This part closes the face of a talking bag charm and comes off for repair. Origin at the head's centre; y rearward, z up, mm.

- Rear half: meets it at y 0 on a rounded oval, x ±24.4, z +24 to −20.5; its rim is 0.95 thick, rebated 1.3 deep.
- Four 1.7 tapping screws arrive from behind at (±17.5, 11) and (±15.8, −11.8), ending at y −13.6. They clamp carrier lugs at y 0.
- Domed window: x ±19, z +18.2 to −16.2, rear edge at y −19.6, on 0.5 tape, flush outside.
- Display: 35.6 round, centre z 1, front at y −16.8, on foam squeezed to 0.7. Its glass tab, 11 wide, reaches x 20.3 and must stay unloaded. Its flex runs back from the tab, bowing out to x 21.
- Neck: 12 × 11 through the chin, with 16 mm flanges inside at z −17.3 and outside at z −20.1.
- Ear hooks cross the seam at z 6 and −9.4.
- 100,000 a year.

The part carries a window on one side of a ledge and a display on the other, so the ledge comes first. It runs from y −19.1 to −17.5, 1.6 mm thick, with a 31.8 mm opening. That leaves the window a ledge about 3 mm wide at its sides and 1.3 mm at top and bottom.

At this volume it is injection moulded in ABS, parted at the seam, with 2 mm walls and 2° of draft on the skin. The display's seat cuts the wall to about 1.2 mm at the chin and 1.3 mm at the top, and the tab's pocket cuts it to about 1 mm at its upper corner. A lip 1.1 mm high and 0.92 mm thick enters the rear half's rim with 0.1 mm of play, and is notched for the ear hooks.

The screw bosses are 3.9 mm across at the seam and tied to the wall by 0.9 mm webs. They are opened to clear the screw for 8 mm, so the thread bites only in the last 5.6 mm. The pilot runs on to y −17, which cores the boss where it would otherwise be solid.

The glass tab gets a pocket with 0.5 mm of room in front and at its upper and lower ends, and 0.3 mm beyond its tip.

CAD program (CadQuery, mm):

```python
"""Front head shell."""

import math
import cadquery as cq

WALL = 2.0
SKIN_DRAFT, CORE_DRAFT = 2, 0.6  # degrees
PLAY, BOND = 0.1, 0.05  # between moulded pieces; a bond line
LIP_H, RIM_T, LIP_T = 1.1, 0.95, 0.92  # the front shells' lips reach inside the rear shells' rims
PILOT_D = 1.35
CLEAR_D = 2
HEAD_Z = 59
HEAD_HALF, HEAD_UP, HEAD_DOWN, HEAD_FULL = 24.4, 24, 20.5, (2.5, 2.8)
FACE = (-26.5, 3.4, 2.8, 3.3, (2.1, 2.5))
WINDOW_HALF, WINDOW_UP, WINDOW_DOWN, WINDOW_FULL = 19, 18.2, 16.2, (2.27, 2.5)
WINDOW_Y = -19.6
TAPE_T = 0.5
EAR_TABS = ((6, 21.8), (-9.4, 20.7))  # height of each tab, and where its toe lies behind the front shell
TAB_W, TOE = 1.2, 1.2
HEAD_SCREWS = [(side * x, z) for x, z in ((17.5, 11), (15.8, -11.8)) for side in (1, -1)]
FRONT_BOSS_D, FRONT_WEB, FRONT_COUNTERBORE, FRONT_CORED = 3.9, 0.9, 8, 17  # the front shell's bosses are hollow down to the wall
SCREEN_Z, SCREEN_Y, SCREEN_OPENING, SEAT_Y = 1, -16.8, 31.8, -17.5
DISPLAY_D = 35.6
DISPLAY_T = 1.6
DISPLAY_TAB = 20.3
DISPLAY_TAB_W = 11
DISPLAY_TAB_T = 0.8
DISPLAY_TAB_ROOM = 0.5  # in front of the tab and at its upper and lower ends, so that only the foam bears on the glass
BOARD_Y = -8
NECK_W = 12
NECK_L = 11
NECK_CORNER = 1
NECK_FLANGE_D = 16
NECK_SEATS = (34.5, 37.4, 38.9, 41.7)  # flat seats for the neck's flanges, as heights above the body's lowest point, where the head's centre is at HEAD_Z; the last two are under and on the chin


def tan(degrees):
    return math.tan(math.radians(degrees))


def oval(half, up, down, full, at=(0, 0), count=32):
    """Points round a full ellipse, from its lowest. full: 2 is an ellipse, 3 nearly a rounded square; above and below."""
    points = []
    for k in range(count):
        x, z = math.sin(2 * math.pi * k / count), -math.cos(2 * math.pi * k / count)
        reach = (abs(x) ** full[z < 0] + abs(z) ** full[z < 0]) ** (-1 / full[z < 0])
        points.append((at[0] + half * reach * x, at[1] + (up if z > 0 else down) * reach * z))
    return points


def section(points, y):
    """The smooth outline through those points, across Y at y."""
    return cq.Workplane("XZ", origin=(0, y, 0)).spline(
        points, periodic=True, parameters=list(range(len(points) + 1)), makeWire=True
    )


def prism(points, y0, y1):
    return section(points, y0).extrude(y0 - y1)


def stations(full):
    """Even steps along a dome of that fullness, as parts of its depth."""
    angles = [math.radians(a) for a in range(0, 85, 7)]
    return [math.sin(a) * (math.sin(a) ** full + math.cos(a) ** full) ** (-1 / full) for a in angles]


def pin(x, z, d, y0, y1):
    """A round boss or core along Y: d across at y0, and wider toward y1."""
    long = abs(y1 - y0)
    return cq.Workplane(
        obj=cq.Solid.makeCone(d / 2, d / 2 + long * tan(CORE_DRAFT), long, cq.Vector(x, y0, z), cq.Vector(0, y1 - y0, 0))
    )


def pilot(x, z, floor, mouth):
    """The cored hole of a tapping screw, PILOT_D across at half its depth."""
    return pin(x, z, PILOT_D - abs(mouth - floor) * tan(CORE_DRAFT), floor, mouth)


def bar(x, z, w, h, y0, y1, r=0, turn=0):
    """A rib, pad or pocket along Y: w by h at y0, and larger toward y1."""
    ends = []
    for y, grow in ((y0, 0), (y1, abs(y1 - y0) * tan(CORE_DRAFT))):
        end = cq.Sketch().rect(w + 2 * grow, h + 2 * grow)
        if r:
            end = end.vertices().fillet(r + grow).reset()
        ends.append(end.moved(cq.Location(cq.Vector(0, 0, y0 - y))))
    return (
        cq.Workplane("XZ", origin=(x, y0, z))
        .transformed(rotate=(0, 0, turn))
        .placeSketch(*ends)
        .loft(ruled=True)
    )


def block(x0, x1, y0, y1, z0, z1):
    return cq.Workplane(origin=(min(x0, x1), min(y0, y1), min(z0, z1))).box(
        abs(x1 - x0), abs(y1 - y0), abs(z1 - z0), centered=False
    )


def tie(x, z, w, y0, y1):
    """The web, w thick, that ties a screw boss of the head to the wall."""
    turn, reach = math.atan2(z, x), 6
    return bar(x + reach / 2 * math.cos(turn), z + reach / 2 * math.sin(turn), reach, w, y0, y1, 0, math.degrees(turn))


def head_outline(inset):
    return oval(HEAD_HALF - inset, HEAD_UP - inset, HEAD_DOWN - inset, HEAD_FULL)


def head(half, inset=0):
    """The front half of the head (FACE), inset under its skin."""
    depth, side, top, chin, last = half
    depth -= inset if depth > 0 else -inset
    wires = []
    for t in stations(side):
        lean = inset + abs(depth) * t * tan(SKIN_DRAFT)
        sizes = [(r - lean) * (1 - t**n) ** (1 / n) for r, n in ((HEAD_HALF, side), (HEAD_UP, top), (HEAD_DOWN, chin))]
        wires.append(section(oval(*sizes, [a + (b - a) * t * t for a, b in zip(HEAD_FULL, last)]), depth * t).val())
    return cq.Workplane(obj=cq.Solid.makeLoft(wires))


def window_outline(inset):
    return oval(WINDOW_HALF - inset, WINDOW_UP - inset, WINDOW_DOWN - inset, WINDOW_FULL)


def lip(outline):
    return prism(outline(RIM_T + PLAY), 0, LIP_H).cut(prism(outline(RIM_T + PLAY + LIP_T), -1, 2 * LIP_H))


def neck_prism(grow, z0, z1):
    """Nearly square, so that the neck can't turn; its sides have draft from the seam."""
    w, long = NECK_W / 2 + grow, NECK_L / 2 + grow
    end = w - long * tan(CORE_DRAFT)
    return (
        cq.Workplane("XY", origin=(0, 0, z0))
        .polyline([(w, 0), (end, long), (-end, long), (-w, 0), (-end, -long), (end, -long)])
        .close()
        .extrude(z1 - z0)
        .edges("|Z and (>Y or <Y)")
        .fillet(max(NECK_CORNER + grow, 0.5))
    )


def neck_pad(y):
    return bar(0, NECK_SEATS[3] - HEAD_Z - 3, NECK_FLANGE_D + 1, 6, 0, y)


def chin_flat(y):
    return bar(0, NECK_SEATS[2] - HEAD_Z - 1, 2 * NECK_FLANGE_D, 2, 0, y)


def head_neck_hole():
    return neck_prism(BOND, -HEAD_DOWN - 2, NECK_SEATS[3] - HEAD_Z + 0.5)


def ear_notches():
    return [block(side * (toe - TOE), side * (HEAD_HALF + 1), 0, TAB_W + PLAY, z - TAB_W / 2 - PLAY, z + TAB_W / 2 + PLAY) for z, toe in EAR_TABS for side in (1, -1)]


def window_pocket():
    return prism(window_outline(-PLAY), FACE[0] - 2, WINDOW_Y + TAPE_T)


room = head(FACE, WALL).cut(block(-HEAD_HALF, HEAD_HALF, FACE[0], SEAT_Y, -HEAD_DOWN, HEAD_UP))
for x, z in HEAD_SCREWS:
    room = room.cut(pin(x, z, FRONT_BOSS_D, 0, SEAT_Y - 1).union(tie(x, z, FRONT_WEB, 0, SEAT_Y - 1)))
room = (
    room.cut(neck_pad(SEAT_Y))
    .union(pin(0, SCREEN_Z, DISPLAY_D + 3 * PLAY, SEAT_Y, BOARD_Y))  # seat of the display
    .union(bar(DISPLAY_TAB - 3, SCREEN_Z, 6.6, DISPLAY_TAB_W + 2 * DISPLAY_TAB_ROOM, SCREEN_Y + DISPLAY_T - DISPLAY_TAB_T - DISPLAY_TAB_ROOM, -3, 0.5))  # room for its tab and flex
)

shell = (
    head(FACE)
    .cut(room)
    .cut(window_pocket())
    .cut(cq.Workplane("XZ", origin=(0, SEAT_Y, SCREEN_Z)).circle(SCREEN_OPENING / 2).extrude(SEAT_Y - WINDOW_Y))
    .union(lip(head_outline))
)
for tool in (head_neck_hole(), chin_flat(FACE[0]), *ear_notches()):
    shell = shell.cut(tool)
for x, z in HEAD_SCREWS:
    shell = shell.cut(pin(x, z, CLEAR_D - PLAY, -FRONT_COUNTERBORE, 0))
    shell = shell.cut(pilot(x, z, -FRONT_CORED, -FRONT_COUNTERBORE))

result = shell
```
